This plate is the outer wall of one chassis side beam on a 10 t rail cart, and it also carries the current collector. Heights are from the lowest point of the wheel flanges, lengths from the cart's middle: the beam's lower flange starts at 55, its top plate ends at 435, and the chassis ends at ±1800. Two welded bearing housings of 170 diameter sit at ±1500, height 175, each with 17 kN from its wheel. The collector's base is screwed on at -500 by two M10 bolts, at heights 130 and 390, and its 24 mm cable spout enters at height 260. Indoor, dusty; 20 a year.

The loads are small for a plate this size: 17 kN on a 170 x 15 seat is 7 MPa. Stiffness, welding and thread length decide the thickness. At 15 mm an M10 thread is 1.5 diameters long, so the collector screws straight into the plate and nobody has to reach a nut inside the closed beam.

I laser-cut it from S235, 3600 x 380, with all holes in one setting, then tap the two M10 holes. The housing holes are 170.2, so that the turned housings drop in for welding. They leave 35 mm of plate below them. The spout's hole is 26, a millimetre clear all round. The lower corners are cut off by 200 x 80.

The model, in CadQuery:

```python
"""Collector side plate: the collector is screwed on it, and takes its cable through it. It is drawn flat: X runs along the cart from its middle, and the heights, named _z, lie along Y."""

import cadquery as cq

ENDS = (-1, 1)
length = 3600
frame_z0, frame_z1 = 55, 435
corner_run, corner_rise = 200, 80
side_t = 15
seat_gap = 0.2  # on the diameter, where a round piece is welded into a plate
lead_in = 1
axle_x = 1500
flange_d = 350
axle_z = flange_d / 2
housing_d = 170
collector_x = -500
collector_z = 260
collector_bolt = (10, 45)
collector_pitch = 260
collector_entry = (24, 20)


def make_side_plate():
    outline = [
        (-length / 2 + corner_run, frame_z0),
        (length / 2 - corner_run, frame_z0),
        (length / 2, frame_z0 + corner_rise),
        (length / 2, frame_z1),
        (-length / 2, frame_z1),
        (-length / 2, frame_z0 + corner_rise),
    ]
    return (
        cq.Workplane("XY")
        .polyline(outline)
        .close()
        .extrude(side_t / 2, both=True)
        .faces(">Z")
        .workplane(origin=(0, 0, 0))
        .pushPoints([(e * axle_x, axle_z) for e in ENDS])
        .hole(housing_d + seat_gap)
    )


collector_holes = [(collector_x, collector_z + e * collector_pitch / 2) for e in ENDS]

result = (
    make_side_plate()
    .faces(">Z")
    .workplane(origin=(0, 0, 0))
    .pushPoints([(collector_x, collector_z)])
    .hole(collector_entry[0] + 2 * lead_in)
    .faces(">Z")
    .workplane(origin=(0, 0, 0))
    .pushPoints(collector_holes)
    .hole(collector_bolt[0])
)
```
